The shaft of a 1,500 rpm servo motor. Stations are from the mounting face, rearwards positive.

- Output end: 22 h6, its tip at -57 mm; key 6 x 6 x 40 starting 2.5 mm from the tip; M6 thread 22 mm deep.
- Lip seal for 25 mm: -4 to 3 mm.
- Front bearing, bore 25: 4 to 19 mm. It takes thrust both ways and goes on over the output end.
- Rotor core: 31 to 131 mm, bore 36 mm, with an inner tab 4.8 mm wide and 2 mm high. At each end sit a 0.38 mm cup and a 4 mm balance ring bored 35.95 mm; all go on from the rear.
- Rear bearing, bore 20: 147 to 161 mm.
- Encoder: taper 1:10, 9 mm at 170 mm, 10 mm long, with an M4 centre thread.

Loads are 500 N across at -34.5 mm, 200 N along either way, and 25 N m. The annual quantity is 20,000.

The shaft's seats must run true to one another, so it is turned from C45 and its seats are ground. The seal's land is hardened against wear. Grinding the seats true needs a centre in both ends, and a bare M4 hole would give the encoder end none: its mouth has a 60° countersink, 5.5 mm across, which leaves a 1.25 mm rim on the 8 mm end face and 8.7 mm of thread.

Strength is ample. Bending peaks at the front bearing, where 500 N × 46 mm on the 24.4 mm relief gives 16 MPa.

Diameters step down from a 40 mm collar, so parts slide on from both ends. The collar stops the front balance ring at 26.62 mm. The core's seat is 36.04 mm, a press fit for the core and rings. A 5 mm keyway takes the tab and runs out over the seat's rear end, so the sheets can enter.

The front bearing sits between a 31 mm shoulder and a circlip, which hold thrust both ways. The seal's land is 24.95 mm, so that bearing passes it freely. Reliefs 2 mm wide at both bearing shoulders let the grinding wheel run out.

CAD program (build123d, mm):

```python
"""Shaft."""

import math
from functools import cache
from build123d import *

FRONT_BEARING, REAR_BEARING = (25, 52, 15, 33.6), (20, 47, 14, 28.6)
FRONT_BEARING_AT, REAR_BEARING_AT = 4, 147
SHAFT_CLIP_GROOVE = 23.9
SHAFT_CLIP_SLOT = 1.3
JOURNAL_FIT = 0.01
PRESS_FIT = 0.04
SHAFT_D, SHAFT_OUT, SEAL_LAND_D, SHOULDER_Z = 22, 57, 24.95, -8  # the land lies within the seal's 25 h11, and lets the bearing pass
KEY_W = 6
KEY_L = 40
KEY_FROM_TIP = 2.5
KEYWAY_W = 5.97
KEYWAY_DEPTH = 3.5
TIP_CENTRE, TIP_THREAD, TIP_DRILLED = 7, 22, 26  # the 60-degree centre's diameter, then two depths
FRONT_SHOULDER_D, COLLAR_D, COLLAR_AT, REAR_SHOULDER_D, NECK_D = 31, 40, 24, 26, 16
RELIEF_W, RELIEF_DEPTH = 2, 0.3
TAPER_D, TAPER_L, TAPER_AT, TAPER = 9, 10, 170, 1 / 10  # encoder taper
TAPER_CENTRE, TAPER_THREAD, TAPER_DRILLED = 5.5, 10, 13  # the 60-degree centre's diameter, then two depths
SHEET, SHEETS, STACK_AT = 0.5, 200, 31
STACK_L = SHEET * SHEETS
STACK_END = STACK_AT + STACK_L
CORE_BORE = 36
CORE_KEYWAY_W = 5
CORE_KEYWAY_DEPTH = 2.3
RETAINER_T = 0.38
RING_T = 4
CORE_SEAT_AT = STACK_AT - RETAINER_T - RING_T
CORE_SEAT_END = STACK_END + 5.5
PITCH = {2: 0.4, 3: 0.5, 4: 0.7, 5: 0.8, 6: 1}
DOWN = (Align.CENTER, Align.CENTER, Align.MAX)


def lean(depth, angle):
    return depth * math.tan(math.radians(angle))


def outline(points, plane=Plane.XY):
    """A closed sketch through (x, y) or (x, y, corner radius)."""
    with BuildSketch(plane) as sketch:
        with BuildLine():
            Polyline(*[p[:2] for p in points], close=True)
        make_face()
        for x, y, radius in (p for p in points if len(p) == 3):
            fillet(sketch.vertices().sort_by_distance((x, y, 0))[0], radius)
    return sketch.sketch


def half_section(points):
    """The sketch of a round feature, from (radius, z)."""
    return outline(points, Plane.XZ)


@cache
def tapped_hole(d, thread, drilled):
    """A blind tapped hole that runs down from z = 0 and ends in the drill's point."""
    core = (d - PITCH[d]) / 2
    with BuildPart() as hole:
        revolve(half_section([(0, 0), (d / 2, 0), (d / 2, -thread), (core, -thread), (core, -drilled), (0, -drilled - lean(core, 20))]), Axis.Z)
    return hole.part


BORE_CLIP_AT = FRONT_BEARING_AT + FRONT_BEARING[2]
WAVE_AT = REAR_BEARING_AT + REAR_BEARING[2]
FRONT_JOURNAL, REAR_JOURNAL, CORE_SEAT = FRONT_BEARING[0] + JOURNAL_FIT, REAR_BEARING[0] + JOURNAL_FIT, CORE_BORE + PRESS_FIT
SHAFT_END = TAPER_AT + TAPER_L
SHAFT_FRONT = [(SHAFT_D / 2 - 0.8, -SHAFT_OUT), (SHAFT_D / 2, 0.8 - SHAFT_OUT), (SHAFT_D / 2, SHOULDER_Z), (SEAL_LAND_D / 2 - 0.4, SHOULDER_Z), (SEAL_LAND_D / 2, SHOULDER_Z + 1),
               (SEAL_LAND_D / 2, FRONT_BEARING_AT - SHAFT_CLIP_SLOT), (FRONT_JOURNAL / 2, FRONT_BEARING_AT), (FRONT_JOURNAL / 2, BORE_CLIP_AT), (FRONT_SHOULDER_D / 2, BORE_CLIP_AT),
               (FRONT_SHOULDER_D / 2, COLLAR_AT), (COLLAR_D / 2 - 0.5, COLLAR_AT), (COLLAR_D / 2, COLLAR_AT + 0.5)]
SHAFT_REAR = [(COLLAR_D / 2, CORE_SEAT_AT), (CORE_SEAT / 2, CORE_SEAT_AT), (CORE_SEAT / 2, CORE_SEAT_END - 1), (CORE_SEAT / 2 - 0.5, CORE_SEAT_END), (REAR_SHOULDER_D / 2, CORE_SEAT_END),
              (REAR_SHOULDER_D / 2, REAR_BEARING_AT), (REAR_JOURNAL / 2, REAR_BEARING_AT), (REAR_JOURNAL / 2, WAVE_AT), (REAR_JOURNAL / 2 - 0.5, WAVE_AT + 1), (NECK_D / 2, WAVE_AT + 1),
              (NECK_D / 2, TAPER_AT - 2), (TAPER_D / 2, TAPER_AT - 2), (TAPER_D / 2, TAPER_AT), ((TAPER_D - TAPER * TAPER_L) / 2, SHAFT_END)]
SHAFT_GROOVES = [(SHAFT_CLIP_GROOVE, FRONT_BEARING_AT - SHAFT_CLIP_SLOT, SHAFT_CLIP_SLOT), (FRONT_BEARING[0] - 2 * RELIEF_DEPTH, BORE_CLIP_AT - RELIEF_W, RELIEF_W),
                 (REAR_BEARING[0] - 2 * RELIEF_DEPTH, REAR_BEARING_AT, RELIEF_W)]
KEY_AT = KEY_FROM_TIP + KEY_L / 2 - SHAFT_OUT
CORE_KEYWAY_FROM = STACK_AT - CORE_KEYWAY_W / 2

with BuildPart() as shaft:
    revolve(half_section([(0, -SHAFT_OUT), *SHAFT_FRONT, *SHAFT_REAR, (0, SHAFT_END)]), Axis.Z)
    for d, z, width in SHAFT_GROOVES:
        revolve(half_section([(d / 2, z), (d / 2 + 2, z), (d / 2 + 2, z + width), (d / 2, z + width)]), Axis.Z, mode=Mode.SUBTRACT)
    with BuildSketch(Plane.YZ.offset(SHAFT_D / 2 - KEYWAY_DEPTH)), Locations((0, KEY_AT)):
        SlotOverall(KEY_L, KEYWAY_W, rotation=90)
    extrude(amount=KEY_W, mode=Mode.SUBTRACT)
    with BuildSketch(Plane.YZ.offset(CORE_BORE / 2 - CORE_KEYWAY_DEPTH)), Locations((0, (CORE_KEYWAY_FROM + REAR_BEARING_AT) / 2)):
        SlotOverall(REAR_BEARING_AT - CORE_KEYWAY_FROM, CORE_KEYWAY_W, rotation=90)
    extrude(amount=KEY_W, mode=Mode.SUBTRACT)
    with Locations(Location((0, 0, -SHAFT_OUT), (180, 0, 0))):
        add(tapped_hole(6, TIP_THREAD, TIP_DRILLED), mode=Mode.SUBTRACT)
        Cone(0, TIP_CENTRE / 2, lean(TIP_CENTRE / 2, 60), align=DOWN, mode=Mode.SUBTRACT)
    with Locations((0, 0, SHAFT_END)):
        add(tapped_hole(4, TAPER_THREAD, TAPER_DRILLED), mode=Mode.SUBTRACT)
        Cone(0, TAPER_CENTRE / 2, lean(TAPER_CENTRE / 2, 60), align=DOWN, mode=Mode.SUBTRACT)

result = shaft.part
```
